Design the bar that patch cords are tied to, across a 19-inch rack. It is clamped between two flat steel arms whose inner faces are 438 mm apart.

Take the datum at mid-length, on the bar's centreline, at its lower edge. Each arm is 2 mm thick and has two 4.8 mm clearance holes, 7 mm either side of the centreline and 7 mm up. M4 × 6 screws enter from outside and must find their thread in the bar, clamping with 1,500 N each. There is room for 25 mm either side of the centreline and 21 mm of height.

It carries 50 N at mid-span with less than 1 mm of sag. It needs 20 or more fixed tie points for ties up to 7.6 mm wide, and straps must pass round it. Dry indoor use; hands and cords touch it. We need 4,000 a year.

A flat slotted strip would sag far too much, so I fold 2 mm DC01 steel into a channel 30 mm wide and 18 mm high, open underneath. Its second moment of area through a slot is about 2,900 mm⁴, which gives 0.14 mm of sag at 50 N. Ties go down through a slot and out below, round a wall.

There are 25 slots, 8.5 × 14 mm, at a 17 mm pitch; one more would run into the end bends. A tab folds down at each end to meet the arm. Two millimetres of sheet holds under three turns of M4, so each hole gets an inward collar 1.2 mm high, for 3.2 mm of thread. The screw reaches 4 mm past the arm and fills it.

Turret punching makes the slots and collars without a stamping die for the whole blank, and a press brake makes the four folds. Corner reliefs and a 0.5 mm gap between wall and tab let the folds close without welding. The edges are brushed, and the bar is powder coated with its threads masked.

The model, in FreeCAD:

```python
"""Crossbar."""

import FreeCAD as App
import Part
from FreeCAD import Vector

T = 2
BEND_R = 1.5
OUTER_R = BEND_R + T
BAR_L = 438  # 447.6 over arms, screw heads and coat, 448.7 at most: it passes the 450 between EIA-310 posts
BAR_W = 30
BAR_H = 18
CORNER_GAP = 0.5
RELIEF = OUTER_R + 0.2
WALL_L = BAR_L - 2 * (T + CORNER_GAP)
TAB_W = BAR_W - 2 * T
TIE_SLOTS = 25
TIE_PITCH = 17
TIE_SLOT_L = 14
TIE_SLOT_W = 8.5
COLLAR_D = 5.5  # takes 15.6 of the 21.5 mm3 inside the 3.7 core of an M4 forming tap; the rest is the pilot's slug
COLLAR_H = 1.2  # with the tab, 3.2 of thread
HOLE_PITCH = 14
HOLE_Z = 7
THREAD_D = 4


def rounded_block(length, width, height, radius):
    """Block along X, centred on the origin, with its two long top edges rounded."""
    block = Part.makeBox(length, width, height, Vector(-length / 2, -width / 2, 0))
    edges = [
        e for e in block.Edges
        if e.BoundBox.ZMin > height - 0.1 and e.BoundBox.XLength > length / 2
    ]
    return block.makeFillet(radius, edges)


def channel(length, width):
    """Section of the crossbar: a top with a leg folded down at each side."""
    outer = rounded_block(length, width, BAR_H, OUTER_R)
    inner = rounded_block(length, width - 2 * T, BAR_H - T, BEND_R)
    return outer.cut(inner)


# Long walls and end tabs; the underside is open
walls = channel(WALL_L, BAR_W)
tabs = channel(TAB_W, BAR_L).rotated(Vector(0, 0, 0), Vector(0, 0, 1), 90)
bar = walls.fuse(tabs).removeSplitter()

# Reliefs where the bends meet
reliefs = [
    Part.makeBox(RELIEF, RELIEF, RELIEF, Vector(x, y, BAR_H - RELIEF))
    for x in (-BAR_L / 2, BAR_L / 2 - RELIEF)
    for y in (-BAR_W / 2, BAR_W / 2 - RELIEF)
]
bar = bar.cut(reliefs)

# Lacing slots
r = TIE_SLOT_W / 2
y = TIE_SLOT_L / 2 - r
outline = Part.Wire([
    Part.LineSegment(Vector(r, -y, 0), Vector(r, y, 0)).toShape(),
    Part.Arc(Vector(r, y, 0), Vector(0, y + r, 0), Vector(-r, y, 0)).toShape(),
    Part.LineSegment(Vector(-r, y, 0), Vector(-r, -y, 0)).toShape(),
    Part.Arc(Vector(-r, -y, 0), Vector(0, -y - r, 0), Vector(r, -y, 0)).toShape(),
])
slot = Part.Face(outline).extrude(Vector(0, 0, T))
slots = [
    slot.translated(Vector((i - (TIE_SLOTS - 1) / 2) * TIE_PITCH, 0, BAR_H - T))
    for i in range(TIE_SLOTS)
]
bar = bar.cut(slots)

# Two collars inside each tab, tapped M4
collars = [
    Part.makeCylinder(COLLAR_D / 2, COLLAR_H, Vector(x, y, HOLE_Z), Vector(1, 0, 0))
    for x in (-BAR_L / 2 + T, BAR_L / 2 - T - COLLAR_H)
    for y in (-HOLE_PITCH / 2, HOLE_PITCH / 2)
]
threads = [
    Part.makeCylinder(THREAD_D / 2, BAR_L, Vector(-BAR_L / 2, y, HOLE_Z), Vector(1, 0, 0))
    for y in (-HOLE_PITCH / 2, HOLE_PITCH / 2)
]
bar = bar.fuse(collars).cut(threads).removeSplitter()

result = bar
Part.show(result)
```
